Two of these hold the fixed jaw of a pair of locking pliers, for good and without any shake. Each passes through 6 mm holes in two sheet cheeks, 1.8 mm thick, and in the jaw's tang between them; the stack measures 10 mm. The two sets of holes are 38 mm apart.

At the rated bite of 3 kN the front one carries 4.7 kN across its axis, shared by both cheeks. The whole stack, with whatever stands out on either side, must stay within 16 mm. Hands and work rub past it, and it gets wet. The jaw and cheeks are already hardened and plated when they reach assembly. We use 400,000 a year.

Shake is the thing to avoid, so the rivet has to fill its holes. It is cold headed from soft C10C steel and nickel plated. The shank goes in with 0.2 mm of play; the press then sets it so hard that it swells to the full 6 mm in both cheeks and the tang. A harder steel would not flow like this, and the hardened pieces round it can take the squeeze.

The load is shared by two shear planes: 4,700 / (2 × 28.3) = 83 MPa. That leaves a fair margin for mild steel, though a much harder squeeze would use it up.

Both heads are 9 mm across and 2 mm high, one made in the header and one at the press. They bring the width to 14 mm. Their domed rims have a radius of 1.9 mm, nearly the full height, so nothing catches on them.

CAD program (CadQuery, mm):

```python
"""Jaw rivet. Set so hard that its shank, which goes in with play, swells to fill the holes."""

import cadquery as cq

SHEET = 1.8  # each cheek
WEB = 6  # the pliers' moving jaw, which turns between the same cheeks
CHANNEL = WEB + 0.4  # between the cheeks
WIDTH = CHANNEL + 2 * SHEET
HOLE = 6
HEAD_D = 9
HEAD_H = 2
DOME_R = 1.9

body = (
    cq.Workplane("XY")
    .cylinder(WIDTH + 2 * HEAD_H, HEAD_D / 2)
    .edges("%CIRCLE")
    .fillet(DOME_R)
    .cut(cq.Workplane("XY").cylinder(WIDTH, HEAD_D))
    .union(cq.Workplane("XY").cylinder(WIDTH, HOLE / 2))
)

result = body
```
